An electric-car charger on an outside wall parks its vehicle connector in a pocket in its front. Design the pocket. Point D is where its axis crosses the front's inner face.

- The axis rises inward at 45°.
- Front: 2.5 mm flame-retardant polycarbonate. Its mouth is 71 mm wide, from 51 mm below D to 40 mm above. In the middle of the mouth's lower edge stands a lip, 14 mm wide and 6 mm high. Below D, a 1.5 mm high bead runs 5.2 mm outside the mouth, measured across the axis. The front is raised round the mouth, and the side walls of this raised panel close in downward, at 41° to the vertical: 45 mm below D they stand 25.7 mm either side of the middle.
- Connector: a nose 63 mm wide and 36 mm long, reaching 24.5 mm above its axis, then a round 67 mm head. It loads the pocket with 20 N and must lift 5 mm to unhook its spur from behind the lip.
- A circuit board, 13.4 to 15 mm behind D, has an opening 78 mm wide, from 42 mm below D to 63 mm above.
- Reach behind D: at most 70 mm.
- Water jets must not enter the housing. −25 to +50 °C.
- 30,000 a year.

Rain will get into the pocket, so it must run out again and never pass behind the front. A closed cup does this: at 45° its lower wall drains to the mouth, past both ends of the lip, which holds back a puddle 1 mm deep at most.

It is moulded in flame-retardant polycarbonate, like the front, so the two expand alike and bond well. The mould opens along the cup's axis, with 1° of taper. A slanted flange, 2.5 mm thick, lies flat on the front's inner face. It reaches 5 mm beyond the pocket, 0.2 mm short of the bead, and takes a closed ring of adhesive. About 45 mm below D a full edge would run 0.3 mm into the raised panel's wall on either side, so the flange is cut back 0.5 mm along both walls, which leaves 0.2 mm free.

The cup is 54 mm deep on its axis. The slanted mouth takes 28 mm off the upper side, which leaves 26 mm of roof. The nose reaches only 24.5 mm above its axis, so the roof is flat: a round one would let the hanging connector tip further. Beside the 67 mm head about 1.7 mm stays free. With 2.5 mm walls the cup is 75.5 mm wide at the board and clears its opening by 1.2 mm a side.

The part in build123d (millimetres):

```python
"""Holster, drawn along its own axis: the origin is D, Z runs up the axis into the housing, Y toward the roof.

AT_HOLSTER sets it in the housing, where Y is up, Z points out of the wall and D lies at Y = 42, Z = 111.
"""

from build123d import *

WALL = 2.5
PLATEAU = 113.5
HOLSTER_Y, HOLSTER_TILT, HOLSTER_R, HOLSTER_FLAT, HOLSTER_DEPTH, HOLSTER_FLANGE = 42, 45, 36.5, 29.5, 54, 5
PANEL_X, PANEL_DROP, PANEL_LEAN, PANEL_PLAY = 25.7, 45, 41, 0.3  # the raised panel's side walls, so far below D; the flange's play, sideways
AT_HOLSTER = Pos(0, HOLSTER_Y, PLATEAU - WALL) * Rot(X=HOLSTER_TILT) * Rot(Y=180)
CUT = Mode.SUBTRACT


def pad(outline, z0, z1, draft=0, mode=Mode.ADD):
    """An outline at z0, raised to z1 with draft."""
    with BuildPart() as part:
        with BuildSketch(Plane.XY.offset(z0)):
            add(outline)
        extrude(amount=z1 - z0, taper=draft)
    add(part.part, mode=mode)


def dee(r, flat, corner=0):
    """A circle with a flat top."""
    with BuildSketch() as outline:
        with Locations(Rot(Z=90)):
            Circle(r)
        with Locations((0, flat + r)):
            Rectangle(2 * r, 2 * r, mode=CUT)
        if corner:
            fillet(outline.vertices(), corner)
    return outline.sketch


def pocket(more=0):
    """The holster's room along its own axis, grown by so much."""
    with BuildPart() as room:
        pad(dee(HOLSTER_R + more, HOLSTER_FLAT + more, 8 + more), -HOLSTER_DEPTH, HOLSTER_DEPTH + more, 1)
        fillet(room.edges().group_by(Axis.Z)[-1], 1.5 + more)
    return room.part


with BuildPart() as holster:
    add(pocket(HOLSTER_FLANGE))  # bonding flange
    with Locations(AT_HOLSTER.inverse() * Pos(Z=PLATEAU - 2 * WALL - 100)):
        Box(400, 400, 200, mode=CUT)
    with Locations(*[AT_HOLSTER.inverse() * Pos(side * (PANEL_X - PANEL_PLAY), HOLSTER_Y - PANEL_DROP)
                     * Rot(Z=-side * PANEL_LEAN) * Pos(X=side * 50) for side in (-1, 1)]):
        Box(100, 400, 400, mode=CUT)  # keeps the flange clear of the raised panel's side walls
    add(pocket(WALL))
    add(pocket(), mode=CUT)
    with Locations(AT_HOLSTER.inverse() * Pos(Z=PLATEAU - WALL + 100)):
        Box(400, 400, 200, mode=CUT)

result = holster.part
```
